A micro servo for model aircraft, sold online, carries a small silver label on its roof.
- It sits in a flat recess of 5.7 x 10.3 mm, 0.15 mm deep, with 0.2 mm corner radii, in smooth polycarbonate.
- It must lie below the roof's surface, so that fingers and packing do not catch its edge.
- It must stay on outdoors, at 0 to 45 °C, with dust and handling.
- It is placed after the case is closed.
- 200,000 are needed a year.

Paper would scuff and lift outdoors, so I use silvered polyester film with its own adhesive, cut on a steel-rule die. At 0.1 thick it lies 0.05 below the roof.

The recess sets the outline. A length of 4.6 and a width of 9.2 leave 0.55 all round, which is easy to hit by hand. A width of 10 would leave only 0.15 at each end of the 10.3, and a steel-rule die cuts to about ±0.25, so a label of 10.25 would have 0.025 left at each end. Such a label easily rides up over the recess's edge and then stands 0.1 above the roof, where fingers catch it. At 9.2 the widest label is 9.45 and still has 0.425 at each end. The corners are rounded to 0.6, since a square corner is the first to peel. They also stay well clear of the recess's own corners.

The part in CadQuery (millimetres):

```python
"""Label."""

import cadquery as cq

LABEL_L = 4.6
LABEL_W = 9.2
LABEL_R = 0.6
LABEL_T = 0.1

result = (
    cq.Workplane("XY")
    .rect(LABEL_L, LABEL_W)
    .extrude(LABEL_T)
    .edges("|Z")
    .fillet(LABEL_R)
)
```
